A toothed-belt wheel in our robot turns about a vertical axis, and its 10 mm wide belt must not slide off downwards. Design the rim that holds it.

The aluminium wheel has 96 teeth, 151.94 mm across their tips. Just under the teeth it has a plain seat, 149 mm across and 1 mm high. The teeth are cut before your part goes on. The belt's back lies 1 mm outside the tips. While the belt is slack during fitting it hangs lower and has to find its own way back onto the teeth.

A fixed sheet lies 1 mm below the seat. Beside the wheel stands a motor shaft whose nearest point is 86 mm from the axis. The belt only brushes the rim, at up to 330 rpm. 300 a year.

A separate ring lets the hob run out freely when the teeth are cut. It is 1 mm thick, the height of the seat, so it keeps the whole gap to the sheet below.

The outside is 156 mm. That stands 2 mm above the tooth tips and 1 mm above the belt's back, and leaves 8 mm to the motor shaft. From the tips outwards the upper face falls away by 0.4 mm, which leads in a belt that hangs no lower than that. A slack belt that has dropped past the ring onto the sheet lies 1.6 mm below the bevel's outer edge and does not find its own way back: no bevel on a 1 mm ring reaches down to it. Before it is tensioned it must be lifted over the ring by hand, through the hand hole above the belt, while the wheel is turned by hand.

The bore is 148.92 mm, 0.08 mm under the seat. Pressed on, the ring is stretched by 0.08 / 149, at most about 110 MPa in steel, and needs no screws.

Free-cutting steel 11SMnPb30 suits a thin ring that is turned on the end of a tube and parted off. Zinc plating protects it.

The model, in CadQuery:

```python
"""Tool wheel flange."""

import math
import cadquery as cq

T5_PITCH = 5
T5_UNDER_PITCH = 0.85
T5_DEPTH = 1.4
TOOL_WHEEL_TEETH = 96
FLANGE_T, FLANGE_GRIP = 1, 0.08  # steel rings, pressed on the pulleys after hobbing


def tip_diameter(count):
    return round(count * T5_PITCH / math.pi - T5_UNDER_PITCH, 2)


def flange_seat(count):
    """Just under the roots of a pulley's grooves."""
    return math.floor(tip_diameter(count) - 2 * T5_DEPTH - 0.1)


def belt_flange(count):
    """Its bevelled face, the upper one, leads the belt in."""
    tip = tip_diameter(count)
    outside = math.ceil(tip + 4) / 2
    inside = (flange_seat(count) - FLANGE_GRIP) / 2
    return (
        cq.Workplane("XZ")
        .polyline([
            (inside, 0),
            (outside, 0),
            (outside, 0.6 * FLANGE_T),
            (round(tip) / 2, FLANGE_T),
            (inside, FLANGE_T),
        ])
        .close()
        .revolve(360, (0, 0), (0, 1))
    )


result = belt_flange(TOOL_WHEEL_TEETH)
```
